This is the floor of a pool robot's lift-out filter basket. It swings down to drop the dirt, and lets water in from the intake.

Origin: the basket's middle, at its frame's underside; y to the rear, z up.
- Frame opening: 195 x 95 mm.
- Hinge: frame lugs 4 mm wide at x = ±60, with 4 mm pins at y = −54, z = −5.5.
- Catch: a frame rib 22 mm wide, rear face at y = 59, top at z = 19.5.
- Intake: a spout at y = −18, up to z = 3.5, where it measures 155 x 26 mm; it widens downward by 1° a side. The basket drops over it.
- Rubber flap valve at z = 23.5, with plugs for 4.6 mm holes in a 2.2 mm wall at x = 0 and ±55, y = 2.4.
- A cage, 165 x 71 mm inside, surrounds spout and valve.
- Springs: two, 13 mm wide, push up on the door's underside at x = ±90, y = 0, and hold the basket against the robot's lid.
- Load: 11 kPa downward; ribs at z = −3 then support it.
- Opened by hand; 60,000 a year.

The door has to be a lid, a spout joint and a catch at once, so I mould it in one piece. PP stands chlorine and lets a hook flex many times.

A 2.5 mm plate closes the opening from below. It can stay thin, because under a blocked filter's load it sinks 0.5 mm and rests on the ribs.

A sleeve rises from it to the valve's seat. It fits round the spout with nearly 0.6 mm on each side, so the basket drops on easily, at the price of a small leak. Behind the spout the sleeve has a blind pocket for the valve's plugs. Its outside, 160.8 x 43 mm, stays within the cage.

The hook is an arm at the rear whose barb grips 1.5 mm over the frame's rib. The arm is about 2.2 mm thick and 19.5 mm long, so opening strains it by 1.5 × 2.2 × 1.5 / 19.5² = 1.3%, easy for PP. A window under the barb lets the mould's core form it without a slide. Two pairs of lugs take the hinge pins with 0.3 mm of play. The frame's underside is only 5.5 mm above the pin's axis: square front upper corners would turn at √(4.7² + 4²) = 6.2 mm about the pin and strike the frame by 0.7 mm, from about 23° on. So these corners have a radius of 3 mm, and turn at √(1.6² + 1²) + 3 = 4.9 mm. That clears the frame by 0.6 mm, more than the play, and doesn't touch the eye's thinnest wall, 4 − 2.15 = 1.85 mm at the lug's top.

CAD program (CadQuery, mm):

```python
"""Basket door. z = 0 lies 38.5 mm below the frame's underside; x and y start at the basket's middle. Only INTAKE_Y and BASKET_Y count from the robot's front axle."""

import math
import cadquery as cq

DRAFT = 1
FINE_DRAFT = 0.6  # hinge lugs and the hook's arm
SHUT_OFF = 4  # lean of the edges at which a mould's halves close on each other
PIN_EYE = 4.3
SIDES = (1, -1)
INTAKE_Y = 201
INTAKE_W = 156
INTAKE_D = 27
PLUG_D = 4.6
BASKET_Y = 219
PILLAR_X = 102
DOOR_Z = 36
FRAME_Z = 38.5
FRAME_SIZE = (217, 118)
VALVE_Z, VALVE_PLUGS = 62, [(x, 2.4) for x in (-55, 0, 55)]
DOOR_HINGE = (60, -54, 33)
DOOR_CATCH = 58


def rise(length, angle=DRAFT):
    return abs(length) * math.tan(math.radians(angle))


def rounded_prism(width, depth, y, radius, z0, z1, draft=DRAFT):
    plan = cq.Sketch().rect(width, depth).vertices().fillet(radius)
    return cq.Workplane("XY", origin=(0, y, z0)).placeSketch(plan).extrude(z1 - z0, taper=draft)


def knuckle(width, y, z, root, front):
    """A hinge lug about y and z that reaches to the height root, where its front corner has a radius."""
    end = z - 4.5
    side = (
        cq.Workplane("YZ")
        .polyline([(y - 4.7, root), (y - 4.5, end), (y + 4.5, end), (y + 4.7, root)])
        .close()
        .extrude(5, both=True)
        .edges("|X and <Y")
        .fillet(front)
        .edges("|X and <Z")
        .fillet(4.4)
    )
    blank = (
        cq.Workplane("XY", origin=(0, y, root))
        .workplane(invert=True)
        .rect(width, 14)
        .extrude(root - end, taper=FINE_DRAFT)
    )
    return side.intersect(blank)


def sleeve_pockets():
    """The inside of the door's sleeve: the part that fits over the intake, and a blind part for the valve's plugs."""
    plans = [(INTAKE_D + 0.4, INTAKE_Y - BASKET_Y), (9, VALVE_PLUGS[0][1])]
    return [rounded_prism(INTAKE_W + 0.4, depth, at, 4, DOOR_Z, VALVE_Z - 2.2) for depth, at in plans]


def hook_window():
    height = DOOR_CATCH + 0.1 - DOOR_Z
    spread = 2 * rise(height, SHUT_OFF)
    return (
        cq.Workplane("XY", origin=(0, FRAME_SIZE[1] / 2 + 0.8, DOOR_Z))
        .rect(11.2 + spread, 6 + spread)
        .extrude(height, taper=SHUT_OFF)
    )


x, y, z = DOOR_HINGE
rear = FRAME_SIZE[1] / 2 + 0.3
arm = [(rear, DOOR_Z), (rear + 2.4, DOOR_Z), (rear + 2, DOOR_CATCH + 8), (rear + 0.35, DOOR_CATCH + 8)]
barb = [(rear + 1, DOOR_CATCH), (rear + 1, DOOR_CATCH + 7), (rear - 1.8, DOOR_CATCH + 1), (rear - 1.8, DOOR_CATCH)]
half = [(93.5, y), (PILLAR_X, y + 8.5), (PILLAR_X, rear - 13.8), (89.2, rear - 1), (15, rear - 1), (12.5, rear + 1)]

door = (
    cq.Workplane("XY", origin=(0, 0, DOOR_Z))
    .polyline(half + [(-a, b) for a, b in half[::-1]])
    .close()
    .extrude(FRAME_Z - DOOR_Z)
)
door = door.union(
    rounded_prism(INTAKE_W + 4.8, INTAKE_D + 16, INTAKE_Y - BASKET_Y + 5.6, 6.2, FRAME_Z, VALVE_Z)
)

# the hook
arm_blank = (
    cq.Workplane("XY", origin=(0, rear, DOOR_Z))
    .rect(26, 12)
    .extrude(DOOR_CATCH + 9 - DOOR_Z, taper=FINE_DRAFT)
)
door = door.union(cq.Workplane("YZ").polyline(arm).close().extrude(14, both=True).intersect(arm_blank))
door = door.union(cq.Workplane("YZ").polyline(barb).close().extrude(5.4, both=True))
door = door.cut(hook_window())

# rounded in front, to pass under the frame as the door swings down
lug = knuckle(3.2, y, z, DOOR_Z + 1, 3)
for side in SIDES:
    for s in SIDES:
        door = door.union(lug.translate((side * (x + s * 3.9), 0, 0)))

for pocket in sleeve_pockets():
    door = door.cut(pocket)
door = door.cut(
    rounded_prism(INTAKE_W - 8, INTAKE_D - 4, INTAKE_Y - BASKET_Y, 3, VALVE_Z - 3, VALVE_Z, 0)
)
door = door.cut(
    cq.Workplane("XY", origin=(0, 0, VALVE_Z - 3)).pushPoints(VALVE_PLUGS).circle(PLUG_D / 2).extrude(3)
)
door = door.cut(
    cq.Workplane("XY", origin=(0, 0, DOOR_Z - 1))
    .pushPoints([(side * x, y) for side in SIDES])
    .rect(4.6, 12.6)
    .extrude(FRAME_Z - DOOR_Z + 1)
)
door = door.cut(
    cq.Workplane("YZ", origin=(0, y, z)).circle(PIN_EYE / 2).extrude(PILLAR_X, both=True)
)

result = door
```
